The palm closes the underside of a gripper's body, between two fingers, and holds two small distance sensors that look straight down. From the middle of the body's underside, x runs toward a finger and y to the back. There is a pocket 42 x 32 mm and 5.5 mm deep, with two flush pillars, 7.5 mm across, at x ±14, each with a 1.7 mm pilot hole. At y ±25.5 to ±27.5, plates hang 1.5 mm below the underside within x ±5. Each sensor board is 8 x 10 x 1 mm, its 4.4 x 2.4 x 1 mm chip beneath and 3 mm off the middle, with a 4.4 mm high plug on top; the leads come from the front. Stay within x ±30 and 12 mm of depth, so that the fingers can close below. Items may push up with 20 N. Five a year, indoors.

Hidden pockets and windows at five a year suit powder printing in PA12. The palm is 48 x 56 mm and 9 mm deep, with 2.5 mm radii below so that it slides off goods.

A 2 mm high rim, 41.6 x 31.6 mm, locates it in the body's pocket with 0.2 mm play a side. The inside is hollowed to a 2 mm floor. Taken as a built-in strip 28 mm long and wide, 20 N gives 70 / 18.7 = 4 MPa. Two bosses meet the pillars; the screws go in from below, and their heads sit on 3 mm of material.

Each sensor lies in a notch 6.5 mm deep, open to the front, which leaves 1.1 mm above its plug. The chip drops into a 5.8 x 3.8 mm window. The board is glued down, as it could otherwise rise 1.1 mm, lift its 1 mm chip out of the window and slide out at the front. Slots lead the wires between the two through the hollow. The front and back edges are stepped down 2.5 mm to pass under the plates.

CAD program (CadQuery, mm):

```python
"""Palm."""

import cadquery as cq

CLEAR_D = 2.4
GLUE_GAP = 0.1
BODY_Y = 24
FOOT_BOTTOM = -130
PALM_W, PALM_Y, PALM_T, PALM_STEP = 48, 28, 9, 2.5
PALM_RIM, PALM_SCREW_X, PALM_BOSS_D, PALM_GRIP = (42, 32), 14, 7.5, 3
PALM_SENSOR_X = 15.5
PALM_SENSOR_Y = -22.5
PALM_SENSOR_Z = -136.5
PALM_SENSOR_L = 10
SENSOR_BOARD_W = 8
CHIP_LONG, CHIP_WIDE = 4.4, 2.4
PALM_CHIP_Y = 3
DRIVER_D = 4.6


def across(x, y):
    """The two points at x and -x."""
    return [(x, y), (-x, y)]


seat, half = PALM_SENSOR_Z - FOOT_BOTTOM, SENSOR_BOARD_W / 2 + GLUE_GAP
palm = (
    cq.Workplane("XY")
    .rect(PALM_W, 2 * PALM_Y)
    .extrude(-PALM_T)
    .edges("|Z")
    .fillet(4)
    .faces("<Z")
    .edges()
    .fillet(2.5)
)
rim = (
    cq.Workplane("XY")
    .rect(*(size - 0.4 for size in PALM_RIM))
    .extrude(2)
    .edges("|Z")
    .fillet(3)
    .faces(">Z")
    .edges()
    .chamfer(0.5)
)
pocket = (
    cq.Workplane("XY")
    .workplane(offset=2)
    .rect(*(size - 4 for size in PALM_RIM))
    .extrude(-PALM_T)
    .edges("|Z")
    .fillet(2)
)
palm = palm.union(rim).cut(pocket)

# it reaches out under the body plates
steps = (
    cq.Workplane("XY")
    .rarray(1, BODY_Y + PALM_Y, 1, 2)
    .rect(2 * PALM_W, PALM_Y - BODY_Y)
    .extrude(-PALM_STEP)
)
palm = palm.cut(steps)

# its screws go in from below
screws = cq.Workplane("XY").pushPoints(across(PALM_SCREW_X, 0))
bosses = screws.circle(PALM_BOSS_D / 2).extrude(-(PALM_T - 1))
clearance = screws.circle(CLEAR_D / 2).extrude(-PALM_GRIP)
driver = (
    cq.Workplane("XY")
    .workplane(offset=-PALM_GRIP)
    .pushPoints(across(PALM_SCREW_X, 0))
    .circle(DRIVER_D / 2)
    .extrude(-PALM_T)
)
palm = palm.union(bosses).cut(clearance).cut(driver)

# each sensor lies in a notch, over a window
notch_end = PALM_SENSOR_Y + PALM_SENSOR_L / 2 + GLUE_GAP
notches = (
    cq.Workplane("XY")
    .pushPoints(across(PALM_SENSOR_X, (notch_end - PALM_Y) / 2))
    .rect(2 * half, notch_end + PALM_Y)
    .extrude(seat)
)
# way for the lead between the two
leads = (
    cq.Workplane("XY")
    .workplane(offset=-1.5)
    .pushPoints(across(PALM_SENSOR_X, -(PALM_Y + PALM_BOSS_D) / 2))
    .rect(3, PALM_Y - PALM_BOSS_D)
    .extrude(-3)
)
windows = (
    cq.Workplane("XY")
    .workplane(offset=seat)
    .pushPoints(across(PALM_SENSOR_X, PALM_SENSOR_Y + PALM_CHIP_Y))
    .rect(CHIP_LONG + 1.4, CHIP_WIDE + 1.4)
    .extrude(-PALM_T)
    .edges("|Z")
    .fillet(0.8)
)
palm = palm.cut(notches).cut(leads).cut(windows)

result = palm
```
